- Closes, for good, the open end of a small ballast drum on an underwater cleaner.
- The drum is ASA. At its mouth it measures 29.5 mm outside and 25.6 mm inside, with a flat end face; take that face as datum.
- Inside lies a loose steel slug, 20 mm across and 110 g. It lies within 0.5 mm of the datum, and may knock on the cap when the carton is dropped.
- Ribs in the bore begin 3.5 mm inside the datum.
- The joint must stay watertight under 1.35 m of water, 13 kPa, in chlorine and sun.
- Outside, stay within 4 mm of the datum and flush with the drum.
- 50,000 a year.

A permanent, watertight joint to an ASA drum points to a weld, so the cap is moulded in ASA too. The water's push is small: 13 kPa on a 29.5 mm disc is 9 N. The plate is 2.5 mm thick, with its outer edge rounded by 1.5 mm.

A ridge 0.4 mm high runs round the joint face, midway across the drum's wall. It touches first, so the ultrasonic energy melts it before the rest and closes the ring.

A lip 3 mm deep, with 0.1 mm play a side, centres the cap before welding. It ends 0.5 mm short of the drum's ribs. It leaves a bore of at least 22.4 mm, so the 20 mm slug passes inside it and meets the flat plate, not the lip. The lip's tip is chamfered to find the bore.

CAD program (FreeCAD, mm):

```python
"""Weight cap."""

import math

import FreeCAD as App
import Part
from FreeCAD import Vector

LOW_DRAFT = math.tan(math.radians(0.6))
LAP_PLAY = 0.1
WEIGHT_R = 15
WEIGHT_HALF = 25
WEIGHT_BORE = 12.8
CAP_T, CAP_LIP, CAP_LIP_T, DIRECTOR_H = 2.5, 3, 1.4, 0.4


def turned(profile):
    """A solid of revolution about z from its corners (r, z)."""
    corners = [Vector(r, 0, z) for r, z in profile]
    section = Part.Face(Part.makePolygon(corners + corners[:1]))
    return section.revolve(Vector(0, 0, 0), Vector(0, 0, 1), 360)


r = WEIGHT_R
half = WEIGHT_HALF
bore = WEIGHT_BORE

edge, lip = r - half * LOW_DRAFT, bore - LAP_PLAY
ridge = (edge + bore) / 2
lid = turned([(0, -CAP_T), (edge - 0.05, -CAP_T), (edge, 0), (ridge + DIRECTOR_H, 0), (ridge, DIRECTOR_H), (ridge - DIRECTOR_H, 0), (lip, 0), (lip - 0.05, CAP_LIP - 0.5), (lip - 0.5, CAP_LIP),
              (lip - CAP_LIP_T, CAP_LIP), (lip - CAP_LIP_T - 0.1, 0), (0, 0)])
rim = [e for e in lid.Edges if isinstance(e.Curve, Part.Circle) and abs(e.Curve.Center.z + CAP_T) < 0.01]
lid = lid.makeFillet(1.5, rim)

result = lid
Part.show(result)
```
